A servo measures its output angle with a magnet under the output shaft, facing a sensor chip. This part joins the magnet to the shaft.

- Magnet: disc 4 mm across and 2 high, magnetised across its diameter, bonded in; its free face lies 2.6 mm below the shaft's end
- Shaft: steel, 4.99 mm across at its end, with a 3.00 mm hole, at least 3.5 deep
- A ball bearing runs on the shaft's end round that hole, so the steel mustn't swell
- Shaft and holder go in together through the bearing's 5 mm bore
- Nothing may reach more than 3 mm below the shaft's end
- The steel shaft should draw off little of the magnet's field
- Turns at up to 56 rpm, with no load but the magnet's weight; 15,000 needed a year

Brass is non-magnetic and turns quickly, so the holder is a small turned cup on a stem. The cup's floor is 0.6 mm thick and keeps the magnet that far from the steel. With 2 mm of magnet below it, the free face lands at 2.6.

The cup is 4.9 mm across, to pass the 5 mm bearing bore. Its own bore of 4.1 leaves 0.05 mm round the magnet for adhesive, and walls of 0.4. It is 2.4 mm high, so the magnet stands 0.2 proud and nothing lies between it and the chip.

The stem is 2.98 mm across and 3 long, and is bonded into the shaft's 3.00 hole, like the magnet into the cup. That leaves 0.01 mm all round for adhesive. A 2 mm hole runs right through. It leaves the stem a wall of 0.49 mm, and it lets air out of the shaft's hole as the stem goes in.

A press fit of 0.02 would miss the brief. Even a hollow stem, which yields at a pressure of about 130 MPa, would swell the steel journal by 0.003 to 0.004 mm. The journal has 0.010 of play in a 5.000 bearing bore, but only 0.002 in one at its lower limit of 4.992, where the shaft would jam. The bond swells nothing, and it has only the magnet's weight to hold.

The part in CadQuery (millimetres):

```python
"""Magnet holder."""

import cadquery as cq

LEAD = 0.3  # chamfer of the stem's end
SLACK = 0.1  # chamfers of the cup's rim, outside and inside
BOND_PLAY = 0.02  # of the stem in the shaft's hole, for adhesive: a press fit would swell the journal
STEM_D = 3
STEM_L = 3
HOLDER_D, HOLDER_H, HOLDER_BORE, HOLDER_FLOOR = 4.9, 2.4, 4.1, 0.6  # it passes through the lower bearing
HOLDER_VENT_D = 2  # lets air out of the shaft's hole as the stem goes in


# Origin on the shoulder that meets the shaft's end.
cup = (
    cq.Workplane("XY")
    .circle(HOLDER_D / 2)
    .extrude(-HOLDER_H)
    .faces("<Z")
    .workplane()
    .hole(HOLDER_BORE, HOLDER_H - HOLDER_FLOOR)
    .faces("<Z")
    .chamfer(SLACK)
)

stem = (
    cq.Workplane("XY")
    .circle((STEM_D - BOND_PLAY) / 2)
    .extrude(STEM_L)
    .faces(">Z")
    .chamfer(LEAD)
)

result = cup.union(stem).faces(">Z").workplane().hole(HOLDER_VENT_D)
```
